- Keeps two flat marker arms pressed on an indexing plate, so that they stay where a finger sets them. It comes off by hand, without tools, whenever the plate is changed.
- Zero is the upper arm's outer face, on the hub's axis.
- Hub: 27.96 mm across, with a groove 24 mm in diameter from −0.2 to +1.8 mm.
- Arms: flat rings, bore 28.2 mm, outside 60 mm.
- Force wanted on the arms: about 35 N in all.
- Room: a clamp screw's washer comes within 20.5 mm of the axis, and a crank turns at +7 mm.
- Wet with coolant, with fine chips about.
- 600 needed each year.

The clip must push along the hub yet go on from the side. A flat horseshoe can't push, so this one is bowed. It is laser-cut from 0.5 mm spring steel, bent and blackened.

- **Bow:** 70 mm in radius as fitted. It is rolled tighter, to 45 mm, so the groove flattens it and it pushes back. The crest of each leg bears under the groove's outer wall; the back and the tips press on the arms.
- **Stress:** each of the four ends carries about 35 / 4 = 8.8 N, about 14 mm from the crest. On a leg 4.9 mm wide that is 8.8 × 14 / (4.9 × 0.5² / 6) = 600 MPa, which calls for spring steel.
- **Throat:** 23.6 mm, so it snaps over the 24 mm groove and can't drift off.
- **Tab:** 10 mm wide and turned up at the back for a finger. It ends about 1 mm below the crank and stays inside the clamp screw's washer.

CAD program (FreeCAD, mm):

```python
"""Sector clip."""

from math import cos, degrees, radians, sin

import FreeCAD as App
import Part
from FreeCAD import Vector

CLIP_D = 34
CLIP_T = 0.5
CLIP_GROOVE = 24
CLIP_THROAT = 23.6
CLIP_SPACE = 1.8
CLIP_BOW = 70
CLIP_CREST, CLIP_AXIS = -1.5, CLIP_SPACE - CLIP_T - CLIP_BOW  # both legs bear in the groove; back and tips press the arms
CLIP_HALF, CLIP_FLAT, TAB_R, TAB_BEND, TAB_W, TAB_L = 13, 1, 2, 100, 10, 3.5  # it is pulled off by the tab
CLIP_ANGLE = degrees(CLIP_HALF / (CLIP_BOW + CLIP_T / 2))


def clip_blank():
    back = CLIP_CREST - CLIP_HALF - CLIP_FLAT
    end = back - radians(TAB_BEND) * (TAB_R + CLIP_T / 2) - TAB_L
    low, height = -CLIP_D, 2 * CLIP_D
    blank = Part.makeCylinder(CLIP_D / 2, height, Vector(0, 0, low))
    blank = blank.cut(Part.makeBox(CLIP_D, CLIP_D, height, Vector(back + CLIP_FLAT / 2 - CLIP_D, -CLIP_D / 2, low)))
    blank = blank.fuse(Part.makeBox(-end, TAB_W, height, Vector(end, -TAB_W / 2, low)))
    blank = blank.cut(Part.makeCylinder(CLIP_GROOVE / 2 + 0.15, height, Vector(0, 0, low)))
    # the throat snaps over the groove
    blank = blank.cut(Part.makeBox(CLIP_D, CLIP_THROAT, height, Vector(0, -CLIP_THROAT / 2, low)))
    return blank.removeSplitter()


def polar(radius, angle):
    return Vector(radius * cos(radians(angle)), 0, radius * sin(radians(angle)))


def arc(centre, radius, start, end):
    points = [centre + polar(radius, a) for a in (start, (start + end) / 2, end)]
    return Part.Arc(*points).toShape()


# side profile of the strip, in the XZ plane
bow_start, bow_end = 88 - CLIP_ANGLE, 90 + CLIP_ANGLE
knee_start = bow_end + 180
knee_end = knee_start - TAB_BEND
bow = Vector(CLIP_CREST, -CLIP_D, CLIP_AXIS)
knee = bow + polar(CLIP_BOW + CLIP_T + TAB_R, bow_end) + polar(CLIP_FLAT, bow_end + 90)
tab = polar(TAB_L, knee_end - 90)

under_bow = arc(bow, CLIP_BOW, bow_start, bow_end)
under_knee = arc(knee, TAB_R + CLIP_T, knee_start, knee_end)
over_knee = arc(knee, TAB_R, knee_end, knee_start)
over_bow = arc(bow, CLIP_BOW + CLIP_T, bow_end, bow_start)

tab_outer = knee + polar(TAB_R + CLIP_T, knee_end)
tab_inner = knee + polar(TAB_R, knee_end)
profile = Part.Wire([
    under_bow,
    Part.makeLine(bow + polar(CLIP_BOW, bow_end), knee + polar(TAB_R + CLIP_T, knee_start)),
    under_knee,
    Part.makeLine(tab_outer, tab_outer + tab),
    Part.makeLine(tab_outer + tab, tab_inner + tab),
    Part.makeLine(tab_inner + tab, tab_inner),
    over_knee,
    Part.makeLine(knee + polar(TAB_R, knee_start), bow + polar(CLIP_BOW + CLIP_T, bow_end)),
    over_bow,
    Part.makeLine(bow + polar(CLIP_BOW + CLIP_T, bow_start), bow + polar(CLIP_BOW, bow_start)),
])
strip = Part.Face(profile).extrude(Vector(0, 2 * CLIP_D, 0))
clip = strip.common(clip_blank()).removeSplitter()

result = clip
Part.show(result)
```
